A drone's arm is split along a level seam, and you have the lower half. Positions r run along the arm from the body's centre, depths go down from the seam, all in mm.

The upper half's edge lies 8.8 from the centre line at r 32, 8.7 at r 62, 8.3 at r 92 and 7.2 at the tip, r 122. It has bosses with pilot holes for 2 mm screws at r 35.5, 43 and 106, ending at depth 4. The chassis offers a flat seat at depth 9.2 under the first two. The opening in the body, with its soft collar, fits a half oval 7.7 deep from r 45.5 to 55. The motor pod holds the tip from r 90 on, where the depth goes from 7.3 to 6.4.

Assemblers lay three 1.2 mm motor wires into this piece before closing the arm. Keep 20 away from the body's main axes, at 45 degrees to the arm. Load: 29 N sideways at r 136 in a collision. Quantity: 8,000 a year.

This half works as a wire trough during assembly and as half of the arm's beam afterwards. It is PA6-GF30 with 0.9 mm walls, injection moulded. The two halves together see about 14 MPa at the root from the 2.7 N m of a collision.

The screws pass right through, so each has a solid column with a 2.3 mm hole. The column rises to depth 4, where it meets the upper half's boss. At the root the two columns also stand out below the shell to depth 9.2 and rest on the chassis. The clamping force then runs from chassis to upper boss without bending the shell.

Three low cross ribs at r 60, 76 and 92 stiffen the floor. They end at depth 5, and the wires pass over them. The root is cut to a point at the 45-degree limits, where the wires leave. Each side has a slit 11 x 1.6 mm just under the seam, at r 89.5.

The model, in FreeCAD:

```python
"""Arm cover. x is r, along the arm from the body's centre; z points up, with the seam at z = 51, so depth is 51 - z."""

import math
import FreeCAD as App
import Part
from FreeCAD import Vector

SIDES = (1, -1)
DRAFT = 1
CLEAR_D = 2.3
BOSS_D = 4.4
ARM_Z, ARM_WALL = 51, 0.9
ARM_ROWS = [(32, 8.8, 9, 7.8), (62, 8.7, 8.8, 7.7), (92, 8.3, 7.6, 7.3), (122, 7.2, 4.8, 6.4)]
OVAL_WEIGHT = 0.9
ROOT_CLEAR, ROOT_SCREWS, TIP_SCREW = 20, (35.5, 43), 106
ARM_SEAT_Z = 41.8
ARM_BOSS_Z = 47
ARM_RIBS = (60, 76, 92)
ARM_RIB_T = 0.9
ARM_SLIT_AT, ARM_SLIT = 89.5, (11, 1.6)  # in each side, under the seam


def half_oval(x, half, high, z):
    """A full half oval across x, standing on height z; it hangs from there if high is negative."""
    lean = abs(high) * math.tan(math.radians(1.5 * DRAFT))
    edges = []
    for s in SIDES:
        quarter = Part.BezierCurve()
        quarter.setPoles([Vector(x, s * half, z), Vector(x, s * (half - lean), z + high), Vector(x, 0, z + high)])
        quarter.setWeight(2, OVAL_WEIGHT)
        edges.append(quarter.toShape())
    edges.append(Part.LineSegment(Vector(x, -half, z), Vector(x, half, z)).toShape())
    return Part.Wire(edges)


def post(d, z0, z1, draft=DRAFT):
    """A round boss or core pin that is d across at its free end z1 and widens toward its root z0."""
    root = d / 2 + abs(z1 - z0) * math.tan(math.radians(draft))
    return Part.makeCone(root, d / 2, abs(z1 - z0), Vector(0, 0, z0), Vector(0, 0, z1 - z0))


def pin(d, z0, z1):
    """A straight core pin for a screw's hole."""
    return Part.makeCylinder(d / 2, z1 - z0, Vector(0, 0, z0))


def rib(x, z0, z1):
    """A rib across the arm at x, ARM_RIB_T thick at its free end z1 and wider toward its root z0."""
    wires = []
    for z in (z1, z0):
        grow = (z1 - z) * math.tan(math.radians(DRAFT / 2))
        a, b = ARM_RIB_T / 2 + grow, 10 + grow
        corners = [(-a, -b), (a, -b), (a, b), (-a, b), (-a, -b)]
        wires.append(Part.makePolygon([Vector(x + u, v, z) for u, v in corners]))
    return Part.makeLoft(wires, True, True)


def arm_half(side, grow=0):
    """The solid upper (1) or lower (-1) half of an arm, grown all round."""
    ovals = [half_oval(x, w + grow, side * ((up if side > 0 else down) + grow), ARM_Z) for x, w, up, down in ARM_ROWS]
    return Part.makeLoft(ovals, True, False, False, 8)


def arm_shell(side):
    """One half of the hollow arm. Its root is pointed, to keep 20 mm away from the body's main axes and let the wires out."""
    shell = arm_half(side).cut(arm_half(side, -ARM_WALL))
    point, reach = ROOT_CLEAR * math.sqrt(2), 100
    corners = [(point, 0), (point + reach, -reach), (point + reach, reach), (point, 0)]
    wedge = Part.Face(Part.makePolygon([Vector(x, y, ARM_Z - 20) for x, y in corners]))
    return shell.common(wedge.extrude(Vector(0, 0, 40)))


screws = [Vector(r, 0, 0) for r in (*ROOT_SCREWS, TIP_SCREW)]
bosses = [post(BOSS_D, ARM_Z - 10, ARM_BOSS_Z).translated(p) for p in screws]
ribs = [rib(r, ARM_BOSS_Z - 6, ARM_BOSS_Z - 1) for r in ARM_RIBS]
inside = Part.makeCompound(bosses + ribs).common(arm_half(-1, -ARM_WALL / 2))

cover = arm_shell(-1).fuse(inside)
seats = [post(BOSS_D - 0.2, ARM_SEAT_Z + 2.2, ARM_SEAT_Z).translated(p) for p in screws[:2]]
cover = cover.fuse(seats).removeSplitter()
pins = [pin(CLEAR_D, ARM_SEAT_Z, ARM_BOSS_Z).translated(p) for p in screws]
slit = Part.makeBox(ARM_SLIT[0], 20, ARM_SLIT[1], Vector(ARM_SLIT_AT - ARM_SLIT[0] / 2, -10, ARM_Z - ARM_SLIT[1]))
cover = cover.cut(pins + [slit])

result = cover
Part.show(result)
```
